The rover's digging ladder hangs from two pins near its head, and swings 3.5° about them when it strikes a stone. This arm holds one pin. Datum is the pin's axis; distances run down the ladder and square to it.

The pin turns in a plain bush, 20 mm outside diameter. The arm is carried by the end of a 25.4 mm square 6061 tube, centred 181 mm down the ladder and level with the pin. The ladder's side plate moves 4 mm inside the arm. Above the arm are the digging motor's standoffs: between 17 and 83 mm down the ladder, nothing may rise more than 16 mm above the pin's level. A screw head on the side plate, 13 mm across and 8 mm high, also reaches into the arm's plane. At rest it is centred 139 mm down the ladder and 17.7 mm above the pin's level; when the ladder swings, it moves up from there.

With the springs fully compressed the pin loads the arm with about 350 N, square to its length. Abrasive dust. Two a year.

This is a flat cantilever, so it is cut by laser from 8 mm 6061-T6, and only the bush's seat is reamed to size. The alloy welds to the tube that carries it.

The root is a 34 mm square, which leaves 4.3 mm around the 25.4 mm tube for a weld. From there the upper edge drops at once to 10 mm above the pin's level and stays there, passing 6 mm under the motor's standoffs and 1.2 mm under the screw head on the side plate, which is the tightest place. The lower edge tapers from 17 to 10 mm below that level, because bending falls off towards the pin.

The critical section is where the upper edge has just dropped, 150 mm from the pin. It is 26.4 mm deep, and 350 N × 150 mm over 929 mm³ gives 57 MPa. It lies 18 mm from the tube, where the heat of welding softens 6061-T6 to a yield of about 110 MPa, so the margin is about 1.9.

Around the bush the arm ends in a lobe of 16 mm radius, which leaves a 6 mm wall.

The part in CadQuery (millimetres):

```python
"""Hinge arm. The pin's axis is at the origin; x runs up the ladder, so the arm lies at negative x, and y points up, square to the ladder.

HINGE_A and ARM_A are counted up the ladder from a point below the arm; only their difference matters here.
"""

import cadquery as cq

PLATE_T = 8
BUSH_D = 20
HINGE_A = 455
HINGE_LOBE = 16
ARM_A, ARM_ROOT, ARM_ROOT_L, ARM_NECK = 274, 34, 34, 20  # the arm that reaches up to that hinge

root, half, neck = ARM_A - HINGE_A - ARM_ROOT_L / 2, ARM_ROOT / 2, ARM_NECK / 2
outline = [
    (root, -half),
    (root + ARM_ROOT_L, -half),
    (0, -neck),
    (0, neck),
    (root + ARM_ROOT_L + 14, neck),
    (root + ARM_ROOT_L, half),
    (root, half),
]
lobe = cq.Workplane("XY").circle(HINGE_LOBE).extrude(PLATE_T)
arm = (
    cq.Workplane("XY")
    .polyline(outline)
    .close()
    .extrude(PLATE_T)
    .union(lobe)
    .edges("|Z")
    .filter(lambda e: e.Center().x < -1)
    .fillet(4)
    .faces(">Z")
    .workplane(origin=(0, 0, 0))
    .hole(BUSH_D)
)

result = arm
```
